Cables in a pan joint run up through a hollow shaft that spins at up to 2,400 rpm. A fixed plastic tube shields them, and this part holds that tube. Datum: the shaft's axis and the pillars' top faces.

- Two pillars, M4 threads, at 38 mm each side of the axis. A guard's roof lies 0.4 mm under their tops.
- Tube: 14.5 mm outside, hanging down into the shaft's 16 mm bore, which it must never touch. Its flange, 30 mm across and 3 thick, rests on this part, with two M3 screws on a 22 mm circle.
- Someone may pull the cables with 20 N while plugging in.
- The tube also turns a slip ring, with negligible torque.
- Above the pillars, keep within 6 mm below the tube's flange.
- 200 are needed each year.

The tube has only 0.75 mm of room all round in the spinning bore, so this part's main task is to centre it. A 14.8 mm hole lets the tube shift by no more than 0.15 mm.

With just 0.4 mm beneath, the underside has to be flat. A strip of 3 mm 5052-H32 sheet, laser-cut, is enough. It is 12 mm wide at the pillars and widens to a 30 mm disc under the tube's flange, with 10 mm radii between.

A 20 N pull gives 20 x 76 / 4 = 380 N mm at the middle. There 15.2 mm of width remains beside the hole, or 23 mm³, so the stress is 17 MPa.

The M3 threads are tapped straight into the sheet: six turns hold a plastic flange, and no nut would fit over the guard. The pillar holes are 4.5 mm, which lets the tube be centred before the screws are tightened.

The model, in build123d:

```python
"""Tube bridge."""

import math
from typing import NamedTuple
from build123d import *

UP = (0, 0, 1)
PITCH = {2: 0.4, 3: 0.5, 4: 0.7, 5: 0.8, 6.35: 1.27, 9.525: 0.794}  # metric coarse, 1/4-20 UNC, 3/8-32 UNEF
TAP_DRILL = {2: 1.6, 3: 2.5, 4: 3.3, 5: 4.2, 6.35: 5.1, 9.525: 8.75}


class Holes(NamedTuple):
    """A set of equal holes. A blind one ends in the drill's point."""

    mouths: list
    facing: tuple
    d: float
    depth: float
    kind: str = "plain"  # or "tapped", "reamed"
    blind: bool = False
    bore: tuple = (0, 0)  # counterbore: across, deep
    sink: float = 0  # countersink, across

    @property
    def drill_d(self):
        return TAP_DRILL[self.d] if self.kind == "tapped" else round(self.d - 0.2, 1) if self.kind == "reamed" else self.d

    @property
    def drill_depth(self):
        return self.depth + self.blind * (2 * PITCH[self.d] if self.kind == "tapped" else 0.7 if self.kind == "reamed" else 0)

    def seats(self, lift=0.0):
        """Where the screws' heads bear, or a place that much further out."""
        return [Location(Plane(Vector(m) + Vector(self.facing) * (lift - self.bore[1]), z_dir=self.facing)) for m in self.mouths]


def polar(r, degrees):
    return (r * math.cos(math.radians(degrees)), r * math.sin(math.radians(degrees)))


def circle(d, count, first=0.0):
    return [polar(d / 2, first + 360 * k / count) for k in range(count)]


def level(points, z):
    return [(x, y, z) for x, y in points]


PILLAR_R = 38
BRIDGE_T = 3
BRIDGE_END_D = 12
TUBE_D = 14.5
TUBE_FLANGE_D = 30
TUBE_BOLTS = circle(22, 2)
BRIDGE_THREADS = Holes(level(TUBE_BOLTS, BRIDGE_T), UP, 3, BRIDGE_T, "tapped")


def outline(corners):
    """A sketch through corners (x, y) or (x, y, radius)."""
    points = [c[:2] for c in corners]
    turn = sum(a[0] * b[1] - b[0] * a[1] for a, b in zip(points, points[1:] + points[:1]))
    with BuildSketch() as sketch:
        Polygon(*(points if turn > 0 else points[::-1]), align=None)
        for x, y, radius in (c for c in corners if len(c) == 3):
            fillet(sketch.vertices().sort_by_distance((x, y, 0))[0], radius)
    return sketch.sketch


def discs(points, d):
    with BuildSketch() as sketch:
        with Locations(*points):
            Circle(d / 2)
    return sketch.sketch


def prism(sketch, z0, z1, mode=Mode.ADD):
    return extrude(Plane.XY.offset(z0) * sketch, z1 - z0, dir=UP, mode=mode)


def turned(profile, mode=Mode.ADD):
    """Revolves a profile of (diameter, z) about the z axis."""
    return revolve(Plane.XZ * outline([(d / 2, z) for d, z in profile]), Axis.Z, mode=mode)


def drill(*sets):
    for holes in sets:
        mouth, core = holes.bore[0] or holes.sink or holes.d, holes.drill_d if holes.blind else holes.d
        profile = [(0, 0), (mouth, 0)]
        if holes.bore[0]:
            profile += [(mouth, -holes.bore[1]), (holes.d, -holes.bore[1])]
        if holes.sink:
            profile += [(holes.d, (holes.d - mouth) / 2)]
        profile += [(holes.d, -holes.depth)]
        if core < holes.d:
            profile += [(core, -holes.depth), (core, -holes.drill_depth)]
        profile += [(0, -holes.drill_depth - 0.18 * core * holes.blind)]
        cutter = turned(profile, Mode.PRIVATE)
        with Locations(*holes.seats(holes.bore[1])):
            add(cutter, mode=Mode.SUBTRACT)


def bridge_blank():
    with BuildSketch() as sketch:
        SlotCenterToCenter(2 * PILLAR_R, BRIDGE_END_D)
        Circle(TUBE_FLANGE_D / 2)
        fillet([v for v in sketch.vertices() if abs(abs(v.Y) - BRIDGE_END_D / 2) < 0.01 and abs(v.X) < TUBE_FLANGE_D], 10)
        Circle(TUBE_D / 2 + 0.15, mode=Mode.SUBTRACT)
        add(discs(circle(2 * PILLAR_R, 2), 4.5), mode=Mode.SUBTRACT)
    return sketch.sketch


with BuildPart() as bridge:
    prism(bridge_blank(), 0, BRIDGE_T)
    drill(BRIDGE_THREADS)

result = bridge.part
```
